In a camera stabiliser's slow direct-drive motor, the magnet ring must be tied to the shaft by a light end piece; 800 are needed a year. Taking the steel ring's top end as zero, the ring is 34 mm outside and 32 mm inside over its top 3.2 mm. Fourteen magnets, 5.6 mm wide at their backs and lying between radii of 14.25 and 15.7 mm, are to stop at -2 mm, evenly spaced. The windings end at -0.5 mm. A 5.4 mm washer bears from below at +2 mm on the 4 mm shaft, which ends at +8 mm and has a flat, 4 mm long and 0.5 mm deep, centred at +4.7 mm. The motor only swings, at up to 200 degrees a second, with a peak of 0.08 N m, and its weight hangs on the stabiliser.

All of the motor's torque crosses from ring to shaft here, while every gram loads the stabiliser. I turn the piece from 6061-T6 and hollow it out.

- **Shell:** a rim 2 mm thick and an end face 1 mm thick enclose a central boss of 11 mm. The groove between them, 5 mm deep, saves about 8 g over a solid end.
- **Boss:** it reaches from the washer at +2 mm to the shaft's end at +8 mm, which gives a 6 mm bore to keep the ring square.
- **Shaft lock:** an M3 grub screw bears on the flat, with 3.5 mm of thread in the boss. It goes in through a 3.2 mm hole in the rim.
- **Spigot:** 31.96 mm across, bonded into the ring up to a shoulder.
- **Magnet comb:** fourteen milled pockets, 6 mm wide and 1 mm deep, in the spigot's end space the magnets and stop them.

The end face has no vents, since a motor that only swings moves no air. Anodising finishes it.

CAD program (CadQuery, mm):

```python
"""Gimbal motor cap. z = 0 is the motor's foot, 17 mm below the steel ring's top end."""

import cadquery as cq

CLEAR = {2: 2.2, 2.5: 2.7, 3: 3.2, 6: 6.4}  # ISO 273 fine clearance holes
EDGE = 0.3  # lead-in on turned pieces
SHAFT_D = 4
POLES = 14
BOND = 0.04
RING_WALL, SPIGOT_L, SPIGOT_WALL = 1, 2, 1
COMB_L = 1
PAN_POCKET_W = 6
PAN_D = 34
PAN_H = 25
PAN_RING_TOP = 17
PAN_ROOF = 19
PAN_BOSS_D, PAN_CEILING = 11, 24  # the cap is hollow round its boss
PAN_GRUB_Z = 21.7


def half_section(points):
    """The face that a turned piece is revolved from, by (radius, height)."""
    return cq.Workplane("XZ").polyline(points).close()


def cap_spigot(d, ring_top, roof):
    """Half section of a bell cap's underside, from the bore out to the shoulder that the flux ring stops on."""
    r, z = d / 2 - RING_WALL - BOND / 2, ring_top - SPIGOT_L - COMB_L
    inner = d / 2 - RING_WALL - SPIGOT_WALL
    return [(SHAFT_D / 2, roof), (inner, roof), (inner, z), (r - EDGE, z), (r, z + EDGE), (r, ring_top), (d / 2, ring_top)]


def magnet_pockets(d, ring_top, width):
    return (
        cq.Workplane("XY", origin=(0, 0, ring_top - SPIGOT_L))
        .polarArray(d / 2 - RING_WALL - SPIGOT_WALL, 0, 360, POLES)
        .rect(3 * SPIGOT_WALL, width)
    )


pockets = magnet_pockets(PAN_D, PAN_RING_TOP, PAN_POCKET_W).extrude(-COMB_L)
hollow = (
    cq.Workplane("XY", origin=(0, 0, PAN_ROOF))
    .circle(PAN_D / 2 - RING_WALL - SPIGOT_WALL)
    .circle(PAN_BOSS_D / 2)
    .extrude(PAN_CEILING - PAN_ROOF)
)
grub_hole = cq.Workplane("XZ", origin=(0, 0, PAN_GRUB_Z)).circle(1.5).extrude(-PAN_D)
grub_access = cq.Workplane("XZ", origin=(0, PAN_BOSS_D, PAN_GRUB_Z)).circle(CLEAR[3] / 2).extrude(-PAN_D)

cap = (
    half_section([*cap_spigot(PAN_D, PAN_RING_TOP, PAN_ROOF), (PAN_D / 2, PAN_H - 2 * EDGE), (PAN_D / 2 - 2 * EDGE, PAN_H), (SHAFT_D / 2, PAN_H)])
    .revolve(360, (0, 0, 0), (0, 1, 0))
    .cut(hollow)
    .cut(pockets)
    .cut(grub_hole)
    .cut(grub_access)
)

result = cap
```
